- The innermost ring of a finger guard on the front of a 92 mm fan.
- Datum: the fan's axis.
- Two V-shaped wires, 1.6 mm thick, cross in front of it. Their bends face each other across the axis, and their four legs leave on the diagonals, straight from a radius of 7 mm outwards. The ring is welded to all four.
- The next ring out has a centreline radius of 15.3 mm and is made of 1.6 mm wire.
- No opening may exceed 8 mm, so that a 12 mm finger stays out.
- A finger may push on it with 30 N.
- Visible from outside; indoor air.
- 50,000 a year.

This ring splits the space between the axis and the next ring, so its radius follows from the openings and the welds. A centreline radius of 8 mm leaves 15.3 - 8 - 1.6 = 5.7 mm to its neighbour. Inside it, the two V wires divide the hole into openings of about 6 mm at most.

The ring also crosses the legs just beyond their bends, on straight wire, where welding electrodes sit squarely. Under a radius of 7 mm it would meet the curves.

It is rolled from 1.6 mm low-carbon steel wire, which welds without turning brittle. The wire's ends meet under a leg, so one of the four welds also closes the ring. Chrome goes on after welding and covers the joints.

The model, in OpenSCAD:

```openscad
// Guard ring A.

$fn = 96;

WIRE_D = 1.6;
RING_R = 8;

rotate_extrude()
    translate([RING_R, 0])
        circle(d = WIRE_D);
```
